A welded pedestal carries a turning work table. One of its ends must also bolt to a line frame. Design the plate that closes this end. Heights are from the floor, widths from the centre plane.
- Welded to it: a sole plate 374 mm wide, from 0 to 12 mm high; two side walls 12 mm thick, with outer faces at ±116 mm; a top plate between those faces, 304.5 to 322 mm high.
- Frame bolts: four M16, at ±159 mm, 78 and 340 mm high. Each may pull with 5 kN, square to the plate.
- The table turns overhead, its underside at 480 mm.
- Painted together with the pedestal.
- 300 a year.

The frame bolts lie outside the pedestal's box, so this plate has to stand out past the side walls and above the top. I make it 374 mm wide, flush with the sole plate, and 395 mm high. That leaves 55 mm above the upper holes and 85 mm below the table.

Thickness comes from the upper bolts, which pull about 47 mm from the nearest corner of the box. Over a strip some 80 mm wide, a 20 mm plate sees 5,000 × 47 / (80 × 20² / 6) = 44 MPa, an easy load for S235.

It is a flat laser-cut blank with four 18 mm holes for the M16 bolts. Nothing on it needs machining. The two upper corners are rounded to 22 mm, since they stand free beside the operator; the lower ones stay square on the floor.

The model, in build123d:

```python
"""Upright, drawn lying flat: x is the width from the centre plane, y the height from the floor, z the thickness."""

import math
from build123d import *

CENTRE = [(0, 0)]
CUT = Mode.SUBTRACT
CLEAR = {3: 3.4, 4: 4.5, 5: 5.5, 6: 6.6, 8: 9, 10: 11, 12: 13.5, 16: 18}


def grid(xs, ys):
    return [(x, y) for x in xs for y in ys]


def both(v):
    return -v, v


FLOOR = Location()
SOLE_HALF = 187
UPRIGHT, UPRIGHT_HIGH, UPRIGHT_HOLES = 20, 395, grid(both(159), (78, 340))


def outline(points, radius=0):
    clockwise = sum(a[0] * b[1] - a[1] * b[0] for a, b in zip(points, points[1:] + points[:1])) < 0
    with BuildSketch() as sketch:
        with BuildLine():
            Polyline(*(points[::-1] if clockwise else points), close=True)
        make_face()
        if radius:
            fillet(sketch.vertices(), radius)
    return sketch.sketch


def oblong(x0, x1, y0, y1, radius=0):
    return outline([(x0, y0), (x1, y0), (x1, y1), (x0, y1)], radius)


def discs(d, at=CENTRE):
    with BuildSketch() as sketch:
        with Locations(*at):
            Circle(d / 2)
    return sketch.sketch


def slab(sketch, z0, z1, on=FLOOR, taper=0, mode=Mode.ADD):
    """Extrudes a sketch from z0 to z1 of a place; with taper it narrows toward z1."""
    way = Plane(on).z_dir * math.copysign(1, z1 - z0)
    faces = [face if face.normal_at().dot(way) > 0 else -face for face in sketch.moved(on * Pos(0, 0, z0)).faces()]
    extrude(faces, amount=abs(z1 - z0), taper=taper, mode=mode)


def upright_blank():
    with BuildSketch() as blank:
        add(oblong(*both(SOLE_HALF), 0, UPRIGHT_HIGH))
        fillet(blank.vertices().group_by(Axis.Y)[-1], 22)
        add(discs(CLEAR[16], UPRIGHT_HOLES), mode=CUT)
    return blank.sketch


with BuildPart() as plate:
    slab(upright_blank(), 0, UPRIGHT)

result = plate.part
```
